This bare circuit board carries the controller of a benchtop router: four motor sockets (four poles at 3.96 mm, 15.8 mm long), a shrouded three-pole button socket at 3.96 mm with a 1.3 mm peg 5.46 mm left of its middle pin and 3.4 mm above it, three switch sockets (three poles at 2.5 mm, 9.9 mm long) and a two-pole outlet socket at 2.5 mm. From its centre, u along and v up, it rests on M3 standoffs at u ±28 and ±100, v ±28, and the cover's inner walls lie at u -116.8 and +105.8, v -52.8 and +36.3. The 24 V jack faces the wall at u +105.8, at v -9, and its peg needs a 1.6 mm hole at u 102; leads leave downward, pins are 1.1 mm square at 3.96 mm pitch and 0.6 mm at 2.5 mm, and 1,000 boards a year are needed.

The leads leave downward, so all motor, button and switch sockets stand in one row near the lower edge, at v -25. The board is 210 x 66 mm, in ordinary 1.6 mm FR4, and ends at u 105, close to the wall that the jack must reach.

Motor sockets are spaced 28 mm apart. That leaves 12.2 mm between their bodies, enough for the standoff screws at u ±28 to sit between them. The switch sockets take 13 mm each.

Square pins need holes larger than their diagonals: 1.7 mm for the 1.1 mm pins (1.56 mm across corners) and 0.95 mm for the 0.6 mm pins (0.85 mm). A 1.45 mm hole beside the button socket's pins takes its peg, so the shroud fits one way round only. The jack has a peg hole of its own. Eight 3.2 mm holes take the M3 screws. The outline and holes are cut by the board supplier.

The part in CadQuery (millimetres):

```python
"""Board."""

import cadquery as cq

BOARD_L = 210
BOARD_W = 66
BOARD_T = 1.6
BOARD_R = 2
BOARD_HOLE = 3.2
BOARD_HOLES = [(u, v) for u in (-100, -28, 28, 100) for v in (-28, 28)]
SOCKET_V = -25  # places on the board: u toward the rear, v up
MOTOR_US, POWER_U, SWITCH_US = (-42, -14, 14, 42), 70, (-86, -73, -60)
JACK_V = -9
OUTLET_U, OUTLET_V = -96, -10
POWER_SOCKET = (4, 3.96, 15.8, 8.5, 3.2, 1.1, 15)  # JST VH: poles, pitch, length, width, base, pin, height when plugged
BUTTON_SOCKET = (3, 3.96, 11.8, 8.5, 3.2, 1.1, 15)  # JST VH in a shroud, which a motor's plug is too long to enter
SHROUD_PEG = (-5.46, 3.4)
SHROUD_PEG_HOLE = 1.45
SIGNAL_SOCKET = (3, 2.5, 9.9, 5.8, 2.0, 0.6, 10)  # JST XH
OUTLET_SOCKET = (2, 2.5, 7.4, 5.8, 2.0, 0.6, 10)  # JST XH
POWER_PIN_HOLE = 1.7
SIGNAL_PIN_HOLE = 0.95


def pins(socket, u, v):
    poles, pitch = socket[:2]
    return [(u + (i - (poles - 1) / 2) * pitch, v) for i in range(poles)]


power_pins = [p for u in MOTOR_US for p in pins(POWER_SOCKET, u, SOCKET_V)] + pins(BUTTON_SOCKET, POWER_U, SOCKET_V)
signal_pins = [p for u in SWITCH_US for p in pins(SIGNAL_SOCKET, u, SOCKET_V)] + pins(OUTLET_SOCKET, OUTLET_U, OUTLET_V)

board = (
    cq.Workplane("XY")
    .rect(BOARD_L, BOARD_W)
    .extrude(BOARD_T)
    .edges("|Z")
    .fillet(BOARD_R)
)
for points, d in (
    (BOARD_HOLES, BOARD_HOLE),
    (power_pins, POWER_PIN_HOLE),
    (signal_pins, SIGNAL_PIN_HOLE),
    ([(POWER_U + SHROUD_PEG[0], SOCKET_V + SHROUD_PEG[1])], SHROUD_PEG_HOLE),
    ([(BOARD_L / 2 - 3, JACK_V)], 1.6),  # the jack's peg
):
    board = board.cut(cq.Workplane("XY").pushPoints(points).circle(d / 2).extrude(BOARD_T))

result = board
```
